- Latches a lamp's handle onto its seat; a push on a button frees it.
- Datum: centre of the 2 mm pin on which it swings; x outward, y up.
- It works in a slot 1.75 mm wide at its inner end, which widens by 1° a side to 2.5 mm at its outer end. The slot's roof, 3.1 mm above the pin, stops it in the latched position, on the pin's inner side.
- The button's stem has a window 3.3 mm wide at x = 10.3, whose edges reach from about y = 8 to 11. It moves 2.7 mm inward when pressed, and a spring returns it; the force is 4 to 6 N.
- The handle's ledge has its upper edge at (11.8, -3.5). Its face runs down from there, leaning 24° back toward the pin, with 3.2 mm of depth. The handle's mouth has a lead-in for the latch: its edge lies at y = -4.7 and rises to the floor, at about -3.8, within 2.2 mm.
- A pull on the handle must not open the latch. Pushing the handle on must swing it aside.
- Wet hands and disinfectant reach it.
- 16,000 a year.

Push in at the top, lift at the outer end: that is a bell crank, and a flat one can be stamped. Stainless steel 304, 1.5 mm thick, stands the disinfectant and leaves 0.25 mm of play at the slot's inner end and up to 1 mm at the hook.

The tail ends in a 3.2 mm round at (10.3, 8.25), which rolls in the button's window. The 2.7 mm stroke swings the crank about 16° and lifts the hook's tip some 3.3 mm. The hook is 2.4 mm deep, so it clears the ledge.

The hook's face leans 24° like the ledge. A pull on the middle of that face then passes the pin with an arm of about 0.5 mm on the closing side; at the tip, friction has to hold it. An upright face would give the pull 4.7 mm of arm to open it. The hook has 0.4 mm of play to the ledge, so it drops in freely.

Its outer underside slopes, so the arriving handle lifts it. A heel behind the pin meets the slot's roof and sets the latched position.

The model, in OpenSCAD:

```openscad
// Catch. A bell crank on its pin: the button pushes its tail, its hook holds the grip's ledge, and its heel stops it

$fn = 96;

catch_pin_d = 2;
catch_t = 1.5;
eye_r = 2.9;
tail = [10.3, 8.25];
tail_d = 3.2;
heel = [-4.1, 3.1];
ledge = [11.8, -3.5];
hook_depth = 2.4;
hook_angle = 24;
hook_play = 0.4;
fillet_r = 0.5;
eps = 0.01;

lean = tan(hook_angle);
root = [ledge.x + hook_play + (-eye_r - ledge.y) * lean, -eye_r];
tip = [ledge.x + hook_play - hook_depth * lean, ledge.y - hook_depth];

shape = [
    [heel.x, -1], [-1.5, -eye_r], root, tip,
    [tip.x + 1.6, tip.y], [tip.x + 5.1, tip.y + 2], [tip.x + 5.1, -1],
    [tail.x + 0.4, 1.5], [tail.x + 1.15, tail.y], [tail.x - 1.15, tail.y],
    [tail.x - 1.9, 1.5], [eye_r + 1, 1.5], [0, eye_r],
    [heel.x + 1.5, heel.y], heel
];

// Rounds the outer corners, then the inner ones
module rounded(r) {
    offset(r = -r) offset(delta = r)
        offset(r = r) offset(delta = -r)
            children();
}

module catch() {
    difference() {
        linear_extrude(catch_t)
            union() {
                rounded(fillet_r) polygon(shape);
                translate(tail) circle(d = tail_d);
            }
        translate([0, 0, -eps])
            cylinder(r = catch_pin_d / 2 + 0.06, h = catch_t + 2 * eps);
    }
}

catch();
```
